A ball screw's thrust bearing sits in a plate and needs holding from the open side. Measure from the plate's face and the screw's axis.

The bearing's outer ring is 17 mm in diameter and stands 2.2 mm out of the face. The ring's land runs from 13 mm to 17 mm; everything inside that turns or must stay free. The 12 mm screw passes through. The plate offers four M3 threads, 5.5 mm deep, at ±11 mm across and ±7 mm up and down.

Whatever the bearing's width tolerance, the ring must end up clamped. A jam pulls it outwards with 1,700 N.

The carriage normally stops 10 mm from the plate's face. If it overruns, this part is its hard stop, and at least 4 mm should be left before contact. Room is 40 mm wide and 26 mm high. Quantity: 1,500 a year.

The part must press on the bearing and never on the plate. I give it a recess of 17.1 mm, 1.8 mm deep, over a ring that stands 2.2 mm out. It therefore stays 0.4 mm off the plate, and a slightly narrow bearing is still clamped.

The 14.5 mm bore leaves a shoulder on the outer ring's land only and clears the screw by 1.25 mm all round.

Four M3 screws at 0.4 N m pull about 0.4 / (0.2 x 0.003) = 670 N each. Together that is 2.7 kN, more than the 1,700 N of a jam.

At 5 mm thick, its face lies 5.4 mm from the plate, so an overrunning carriage has 4.6 mm before it touches. Counterbores 2 mm deep keep the button heads below that face. The outline is 30 x 22 mm. It is milled from 6061-T6 bar, with recess and plate-side face in one set-up.

The model, in CadQuery:

```python
"""Bearing retainer. z = 0 faces the front plate, 0.4 mm off it; z points away from the plate."""

import cadquery as cq

EDGE = 0.3  # break on small edges
PLATE_T = 8
BEARING_D = 17
BEARING_W = 9
LIP_D, LIP_T = 14.5, 1.2  # bore and thickness of the lip at the plate's far face, which stops the bearing; the retainer has the same bore
BEARING_SEAT_L = PLATE_T - LIP_T
SHOULDER_Y = BEARING_W - BEARING_SEAT_L  # the bearing's inner face
RETAINER_W, RETAINER_H, RETAINER_T, RETAINER_R = 30, 22, 5, 4  # it is also the carriage's front stop
RETAINER_GAP = 0.4  # off the plate, so that it bears on the outer ring of the narrowest bearing too
RETAINER_SEAT, RETAINER_SEAT_L = BEARING_D + 0.1, SHOULDER_Y - RETAINER_GAP
RETAINER_HOLE, RETAINER_CBORE, RETAINER_CBORE_L = 3.4, 6, 2
RETAINER_HOLES = [(i * (RETAINER_W / 2 - RETAINER_R), j * (RETAINER_H / 2 - RETAINER_R)) for i, j in ((-1, -1), (1, -1), (1, 1), (-1, 1))]

retainer = (
    cq.Workplane("XY")
    .box(RETAINER_W, RETAINER_H, RETAINER_T, centered=(True, True, False))
    .edges("|Z")
    .fillet(RETAINER_R)
    .faces("|Z")
    .edges()
    .chamfer(EDGE)
    .faces("<Z")
    .workplane(origin=(0, 0, 0))
    .cboreHole(LIP_D, RETAINER_SEAT, RETAINER_SEAT_L)
    .faces("<Z")
    .edges(cq.selectors.RadiusNthSelector(-1))
    .chamfer(EDGE)
    .faces(">Z")
    .workplane(origin=(0, 0, 0))
    .pushPoints(RETAINER_HOLES)
    .cboreHole(RETAINER_HOLE, RETAINER_CBORE, RETAINER_CBORE_L)
)

result = retainer
```
